Two small belts run in an open pocket on the underside of a painting robot's wrist. A mechanic opens it to tension them. The pocket needs a lid.

Sizes in mm, x back from the wrist's bend axis, y from the centre line:
- The flat face round the pocket runs from x = −20.3 to 135. It is 31 to each side at the front, where its corners are rounded to a radius of 15, and 28 at the rear.
- M3 threads at x, ±y: (−13, 15), (12.5, 21.5), (66, 21), (96, 20.5), (126, 19).
- A gasket holds the lid 0.8 off the face. A screw head in the pocket stands 0.15 proud of that face.
- The wrist works inside narrow openings: no more than 5 may be added below the face, and nothing may catch.
- Paint mist and solvent wiping; no pressure inside.
- 300 a year.

Depth is scarce on both sides. Inside, only 0.65 mm is left over the proud screw head, so the lid's inner face is plain and flat. Outside, 2.5 mm of sheet on the squeezed gasket adds 3.3 mm of the 5 allowed.

The screws are countersunk, to leave nothing that catches. An M3 sink is 6.7 mm wide and cuts 1.7 mm deep, so 2.5 mm keeps 0.8 mm of straight hole below it. A 1.5 mm sheet would be cut right through to a sharp edge.

The outline is a tapered plate, 153 mm long, 58 mm wide at the front and 50 at the rear, with rounded corners. As drawn it stays on the flat face all round, but at the front corners by only 0.1 mm. The edge of that face is cast and varies by more, so a corner may overhang and catch. The front edge must move back 1 mm with its corners, to x = −19; that leaves 1 mm at the corners, and 2.6 mm of metal in front of the first two sinks. Laser-cut 5052 aluminium, countersunk and painted, suits so simple a shape and stands the wiping.

CAD program (CadQuery, mm):

```python
"""Jaw cover, the lid of the belt pocket. It is drawn upside down: its inner face lies on z = 0, and z points down from the wrist."""

import math
import cadquery as cq

CLEARANCE = {2.5: 2.9, 3: 3.4, 4: 4.5, 5: 5.5, 6: 6.6, 8: 9}  # ISO 273 medium
FLUSH_HEAD = 2.24

JAW_COVER, JAW_COVER_THICK = [(-8, 17, 12), (-8, -17, 12), (127, -19, 6), (127, 19, 6)], 2.5
JAW_SCREWS = [(x, side * y) for x, y in ((-13, 15), (12.5, 21.5), (66, 21), (96, 20.5), (126, 19)) for side in (1, -1)]
JAW_SCREW_SIZE = 3


def tangents(rounds):
    """The straights that join rounds (x, y, radius), taken anticlockwise; a negative radius is a hollow."""
    lines = []
    for (ax, ay, ar), (bx, by, br) in zip(rounds, [*rounds[1:], rounds[0]]):
        angle = math.atan2(by - ay, bx - ax) - math.acos((ar - br) / math.hypot(bx - ax, by - ay))
        ox, oy = math.cos(angle), math.sin(angle)
        lines.append(((ax + ox * ar, ay + oy * ar), (bx + ox * br, by + oy * br)))
    return lines


def outline(rounds):
    """A wire of rounds joined by their tangents, as a belt would lie on them."""
    lines = tangents(rounds)
    wire = cq.Workplane("XY").moveTo(*lines[0][0])
    for (_, end), (following, _) in zip(lines, [*lines[1:], lines[0]]):
        wire = wire.lineTo(*end).tangentArcPoint(following, relative=False)
    return wire.close()


result = (
    outline(JAW_COVER)
    .extrude(JAW_COVER_THICK)
    .faces(">Z")
    .workplane(origin=(0, 0, 0))
    .pushPoints(JAW_SCREWS)
    .cskHole(CLEARANCE[JAW_SCREW_SIZE], round(FLUSH_HEAD * JAW_SCREW_SIZE, 2), 90)
)
```
